Three of these jaws in each gripper, 6,000 a year, carry the fingers and slide 4 mm radially. The datum is the middle of the top face, x outward. The aluminium body has a greased T-slot: 8.015 mm wide at the neck, 14.2 mm wide and 6.05 mm high at the foot, with its floor at -13.5 and a 0.3 mm chamfer under each lip, to clear the corner between the jaw's neck and foot; the body's top is at -3. A cam drives the inner end through a T-track inclined at 36 degrees to the vertical, outward as it goes down, 8.4 wide and 2.6 high, with a 5 mm mouth between lips 2.7 thick. Its floor passes through x = -14.5 at height -10.5. With the jaw fully in, a fixed plate covers everything above -4.5 inward of x = -10.5. Fingers need two M4 screws 11 mm apart, reaching 5.7 mm deep, and, unless they are the adjustable ones supplied, a 2 mm cross key midway. They bring 125 N at 30 mm above the top, or 110 N at 44.5 mm.

High side loads on a short guide mean wear, so the jaw is milled from 16MnCr5, case-hardened, and ground where it runs in the body.

It is an inverted T. The neck is 7.97 mm wide and the foot 14 × 6 mm, which leaves about 0.05 mm of play sideways and in height. The top is 20 mm long, enough for both M4 threads, 8 mm deep, with a 2 × 2 mm key groove between them.

The inner end reaches in under the fixed plate, 1 mm below it, and is cut at 36 degrees. Two pairs of inclined cuts leave a T-head 7.8 mm wide and 2.48 mm thick on a 4.4 mm web. It has 0.06 mm on each slope, so it can be milled to size before hardening. The head is narrower than the neck and so stays clear of the grinding.

The model, in FreeCAD:

```python
"""Jaw. Origin: the middle of the top face. X points outward."""

from math import radians, tan

import FreeCAD as App
import Part
from FreeCAD import Vector

THREADS = {2: (0.4, 1.6, 2.4), 4: (0.7, 3.3, 4.5), 5: (0.8, 4.2, 5.5)}
DRILL_POINT = 140
EDGE = 0.3  # edge break and lead-in
BODY_H = 41
STROKE = 5.7  # gives each jaw 4 and its hook's backlash
COVER_T = 1.5
COVER_Z = BODY_H - COVER_T
JAW_INNER, JAW_OUTER, JAW_TOP, JAW_SOLE = 8, 28, 44, 30.5
NECK_W, FOOT_W, FOOT_H = 8, 14, 6
GUIDE_PLAY = 0.03
JAW_SCREW_PITCH = 11
JAW_THREAD_DEPTH, JAW_DRILL_DEPTH = 8, 9.3  # two M4
CROSS_GROOVE = 2  # 2 H9, wide and deep
JAW_MID, JAW_L = (JAW_INNER + JAW_OUTER) / 2, JAW_OUTER - JAW_INNER
WEDGE_ANGLE, WEDGE_R = 36, 3.5  # from Z; where a slot's floor meets the cam's top
TRACK_H = 2.6
LIP_T = 2.7
HOOK_PLAY = 0.06  # on each slope: the hooks are milled to size and run as hardened, and the cam's thrust holds them on one flank
HOOK_W, HOOK_WEB, HOOK_ROOM, NOSE_R, NOSE_TOP, NOSE_LEAD = 7.8, 4.4, 0.3, 2.5, 38.5, 0.5
HEADROOM = 0.3
CAM_TOP = COVER_Z - HEADROOM - STROKE


def point_length(d):
    """The length of a drill's point."""
    return d / 2 / tan(radians(DRILL_POINT / 2))


def wedge_plane(x, z):
    """The floor of a wedge track: X runs down the slope, Z points out of the floor."""
    return App.Placement(Vector(x, 0, z), App.Rotation(Vector(0, 1, 0), 90 - WEDGE_ANGLE))


def slab(plane, y_from, y_to, low, high):
    """A block along a wedge track, between two heights above its floor."""
    block = Part.makeBox(2 * JAW_L, y_to - y_from, high - low, Vector(-JAW_L, y_from, low))
    return block.transformed(plane.toMatrix())


def upright_edges(shape, x):
    """The edges parallel to Z at this x."""
    return [
        e for e in shape.Edges
        if all(abs(v.X - x) < 1e-5 for v in e.Vertexes)
        and abs(e.Vertexes[0].Y - e.Vertexes[-1].Y) < 1e-5
    ]


def tapped_hole(d, thread_depth, drill_depth):
    """What a blind tapped hole takes away, from z = 0 down."""
    core = THREADS[d][1] / 2
    point = point_length(2 * core)
    thread = Part.makeCylinder(d / 2, thread_depth, Vector(0, 0, -thread_depth))
    drill = Part.makeCylinder(core, drill_depth, Vector(0, 0, -drill_depth))
    tip = Part.makeCone(0, core, point, Vector(0, 0, -drill_depth - point))
    return thread.fuse(drill).fuse(tip).removeSplitter()


sole, nose_x, nose_top = JAW_SOLE - JAW_TOP, NOSE_R - JAW_MID, NOSE_TOP - JAW_TOP
slope = wedge_plane(WEDGE_R - JAW_MID, CAM_TOP - JAW_TOP)
groove_from, groove_to = TRACK_H - HOOK_PLAY, TRACK_H + LIP_T + HOOK_ROOM

neck_w = NECK_W - GUIDE_PLAY
profile = [(nose_x, sole), (JAW_L / 2, sole), (JAW_L / 2, 0), (-JAW_L / 2, 0), (-JAW_L / 2, nose_top), (nose_x, nose_top)]
outline = Part.makePolygon([Vector(x, -neck_w / 2, z) for x, z in profile + profile[:1]])
jaw = Part.Face(outline).extrude(Vector(0, neck_w, 0))
jaw = jaw.makeChamfer(NOSE_LEAD, upright_edges(jaw, nose_x))
jaw = jaw.makeChamfer(EDGE, upright_edges(jaw, JAW_L / 2))
jaw = jaw.makeChamfer(EDGE, [e for e in jaw.Edges if all(abs(v.Z) < 1e-5 for v in e.Vertexes)])
jaw = jaw.cut(slab(slope, -FOOT_W, FOOT_W, -JAW_L, HOOK_PLAY))

foot = Part.makeBox(JAW_L, FOOT_W, FOOT_H, Vector(-JAW_L / 2, -FOOT_W / 2, sole))
foot = foot.makeChamfer(EDGE, upright_edges(foot, JAW_L / 2))
foot = foot.cut(slab(slope, -FOOT_W, FOOT_W, -JAW_L, groove_to))
jaw = jaw.fuse(foot).removeSplitter()

# The T-head is narrower than the ground neck; two inclined grooves leave its web
for width, low in ((HOOK_W, 0), (HOOK_WEB, groove_from)):
    jaw = jaw.cut(slab(slope, width / 2, width / 2 + NECK_W, low, groove_to))
    jaw = jaw.cut(slab(slope, -width / 2 - NECK_W, -width / 2, low, groove_to))

jaw = jaw.cut(Part.makeBox(CROSS_GROOVE, FOOT_W, CROSS_GROOVE, Vector(-CROSS_GROOVE / 2, -FOOT_W / 2, -CROSS_GROOVE)))
hole = tapped_hole(4, JAW_THREAD_DEPTH, JAW_DRILL_DEPTH)
for x in (-JAW_SCREW_PITCH / 2, JAW_SCREW_PITCH / 2):
    jaw = jaw.cut(hole.translated(Vector(x, 0, 0)))

result = jaw.removeSplitter()
Part.show(result)
```
